- Removable cover over the rear bay of a CO2 incubator, which holds 230 V parts and up to 35 W of electronics. Air must pass, fingers must not.
- Datum: x from the middle (right as seen from the front), y back from the front face, z up from the bench.
- Side panels: rear folds on the plane y 625, outward from x ±363, with screw points at x ±373, z 60, 410 and 750.
- The panel above ends in an inward fold whose underside is at z 770.
- The cabinet's base has its underside at z 25 and turns up at the rear to z 45, with its outer face at y 624.
- Access port: a tube 32 mm across at x −262, z 580, ending at y 628.
- The high-limit adjuster is set with a small screwdriver at x 322, z 378, with the cover on.
- Gas filters inside reach y 602.5 near the top edge.
- Needs an M4 earth point.
- No load but handling. 3,000 a year.

Warm air rises, so the vents are in two fields 500 mm apart: air enters at z 200 and leaves at z 700. Each field has 72 slots of 40 × 4 mm. Together they open 144 × 157 mm², about 226 cm². A slot 4 mm wide keeps fingers off the mains parts.

The cover is 1 mm galvanised steel. A turret punch makes all the slots with one tool, and 6 mm of sheet remains between rows. It is left unpainted, so the earth stud sits on bare metal.

The top edge is folded inward by 15 mm. This stiffens it and lies 0.5 mm under the panel above, so the seam is closed in depth. The fold ends at y 611, 8.5 mm from the filters, and is 724 mm long to pass between the side panels' folds.

The port's hole is 34 mm, 1 mm clear all round the tube. The adjuster and the six screws have 4.5 mm holes.

The part in FreeCAD (millimetres):

```python
"""Rear cover. x and z are the brief's; y 0 is the plane of the side panels' rear folds, the brief's y 625."""

import math

import FreeCAD as App
import Part
from FreeCAD import Vector

W = 770
FOOT_H = 25
T = 1
X = W / 2
CLEAR = 4.5
PORT = (-262, 580)
PORT_BORE = 30
COVER_EARTH = (330, 610)
BOARD_AT = (250, 400)
TRIMMER = (72, 22)
PANEL_Z = 770
PANEL_FLANGE = 15
COVER_SCREWS = [(x, z) for x in (-373, 373) for z in (60, 410, 750)]
LOUVRE, LOUVRE_PITCH, LOUVRE_GRID, LOUVRE_Z = (40, 4), (50, 10), (12, 6), (200, 700)


def holes(d, at, reach=4):
    return [Part.makeCylinder(d / 2, 2 * reach, Vector(x, -reach, z), Vector(0, 1, 0)) for x, z in at]


def rear_sheet(edge, far):
    """A sheet across the back; its edge at the seam is folded in between the sides' flanges."""
    bend = edge - 2 * T
    sheet = Part.makeBox(2 * (X - 2 * T), T, bend - far, Vector(2 * T - X, 0, far))

    def point(y, z):
        return Vector(23 - X, y, z)

    def middle(r):
        return point(-T + r * math.sqrt(0.5), bend + r * math.sqrt(0.5))

    # inside radius of one thickness
    outer = Part.Arc(point(T, bend), middle(2 * T), point(-T, edge)).toShape()
    inner = Part.Arc(point(-T, edge - T), middle(T), point(0, bend)).toShape()
    flange = Part.makePolygon([
        point(-T, edge),
        point(T - PANEL_FLANGE, edge),
        point(T - PANEL_FLANGE, edge - T),
        point(-T, edge - T),
    ])
    back = Part.makePolygon([point(0, bend), point(0, far), point(T, far), point(T, bend)])
    section = Part.Wire([outer, *flange.Edges, inner, *back.Edges])
    folded = Part.Face(section).extrude(Vector(W - 46, 0, 0))
    return sheet.fuse(folded).removeSplitter()


def louvres():
    length, width = LOUVRE
    r = width / 2
    a = length / 2 - r
    slot = Part.Face(Part.Wire([
        Part.LineSegment(Vector(-a, -T, -r), Vector(a, -T, -r)).toShape(),
        Part.Arc(Vector(a, -T, -r), Vector(a + r, -T, 0), Vector(a, -T, r)).toShape(),
        Part.LineSegment(Vector(a, -T, r), Vector(-a, -T, r)).toShape(),
        Part.Arc(Vector(-a, -T, r), Vector(-a - r, -T, 0), Vector(-a, -T, -r)).toShape(),
    ])).extrude(Vector(0, 3 * T, 0))
    columns, rows = LOUVRE_GRID
    dx, dz = LOUVRE_PITCH
    return [
        slot.translated(Vector((i - (columns - 1) / 2) * dx, 0, z + (j - (rows - 1) / 2) * dz))
        for z in LOUVRE_Z
        for i in range(columns)
        for j in range(rows)
    ]


cover = rear_sheet(PANEL_Z - 0.5, FOOT_H + 5)
cover = cover.cut(louvres())
cover = cover.cut([
    *holes(CLEAR, [*COVER_SCREWS, (BOARD_AT[0] + TRIMMER[0], BOARD_AT[1] - TRIMMER[1])]),   # the last is for setting the high limit
    *holes(4, [COVER_EARTH]),
    *holes(PORT_BORE + 4, [PORT]),
])

result = cover
Part.show(result)
```
